Fifty quadcopters a year need a deck that lies flat on the arms and carries the electronics. Measured from the centre, x aft, M3 screws come up through the arms at x = -33.5, -3 and 33.5, y = ±15.25; four of them also hold a payload release below, which pulls with up to 15 N on each screw at x = -3. On top stand a stack of boards on M3 at ±15.25 both ways, 40 mm wide and reaching from x = -20 to 35, and six M3 pillars at (±41, ±14) and (-26, ±9.5). A camera bracket is screwed on from below at (-49, ±14), ahead of the arms. Once the deck is on, the arms cover its underside at the boards' screws and at the pillars at x = -26.

Once this deck lies on the arms, most of its fixings are covered from below, so I fix its nuts and studs in the sheet beforehand. I drill 4.25 mm holes for six self-clinching nuts and 3 mm holes for ten flush studs, whose heads must not lift the plate off the arms. The usual M3 nut has a shank of up to 4.22 mm, which a 4.2 mm hole, 0.02 mm smaller, may not let in.

Clinching needs metal that flows round the fastener. 6061-T6 does, while harder alloys such as 7075-T6 resist it. The nuts go in from above, so the release's 15 N draws them into the sheet. 1.5 mm is enough, because the arms beneath carry the bending.

The outline is a plain rectangle, 102 by 42 mm with 4 mm corners, milled and anodised. It is 1 mm wider than the boards on each side, and runs from 5 mm ahead of the bracket's screws to 7 mm behind the rear pillars. The bracket's two holes are plain, 3.4 mm.

The boards' studs set the width. On a plate only as wide as the boards, 40 mm, they would stand 4.75 mm from the long edges. M3 flush studs ask for 5.6 mm, 0.85 mm more; any closer, pressing them in bulges the edge and weakens their hold. At 42 mm wide, the plate gives them 5.75 mm.

The model, in CadQuery:

```python
"""Middle plate."""

import math
import cadquery as cq


def polar(radius, angle):
    return (radius * math.cos(math.radians(angle)), radius * math.sin(math.radians(angle)))


def pair(x, y):
    return [(x, -y), (x, y)]


ARM_ANGLES = (135, 315, 225, 45)  # rotors 1 to 4: front right, rear left, front left, rear right
PATTERN = 30.5  # standard square of the board stack and of the release mount, 4 x M3
STACK_R = PATTERN / math.sqrt(2)
M3_CLEAR = 3.4
CLINCH_HOLE = 4.25  # the nut's shank measures up to 4.22
STUD_HOLE = 3
PLATE_T = 1.5
PLATE_CORNER = 4
MIDDLE_X, DECK_W = (-54, 48), 42  # the boards' studs need 5.6 to the long edges
STANDOFF_X, STANDOFF_Y = 41, 14
STANDOFFS = [*pair(-STANDOFF_X, STANDOFF_Y), *pair(STANDOFF_X, STANDOFF_Y), *pair(-26, 9.5)]  # the inner pair
STACK_HOLES = [polar(STACK_R, a) for a in ARM_ANGLES]
MOUNT_X = -3 - PATTERN / 2  # the middle of the release's four screws
MOUNT_HOLES = [*pair(MOUNT_X - PATTERN / 2, PATTERN / 2), *pair(MOUNT_X + PATTERN / 2, PATTERN / 2)]
ARM_HOLES = [(-x, y) for x, y in MOUNT_HOLES[:2]]  # with the release's four, these two screws hold the middle plate on the arms
BRACKET_HOLES = pair(-49, STANDOFF_Y)  # wider than the release, so that a driver passes it from below

plate = (
    cq.Workplane("XY")
    .moveTo(sum(MIDDLE_X) / 2, 0)
    .rect(MIDDLE_X[1] - MIDDLE_X[0], DECK_W)
    .extrude(PLATE_T)
    .edges("|Z")
    .fillet(PLATE_CORNER)
    .faces(">Z")
    .workplane(origin=(0, 0, 0))
    .pushPoints(BRACKET_HOLES)
    .hole(M3_CLEAR)
    .pushPoints(MOUNT_HOLES + ARM_HOLES)
    .hole(CLINCH_HOLE)
    .pushPoints(STACK_HOLES + STANDOFFS)
    .hole(STUD_HOLE)
)

result = plate
```
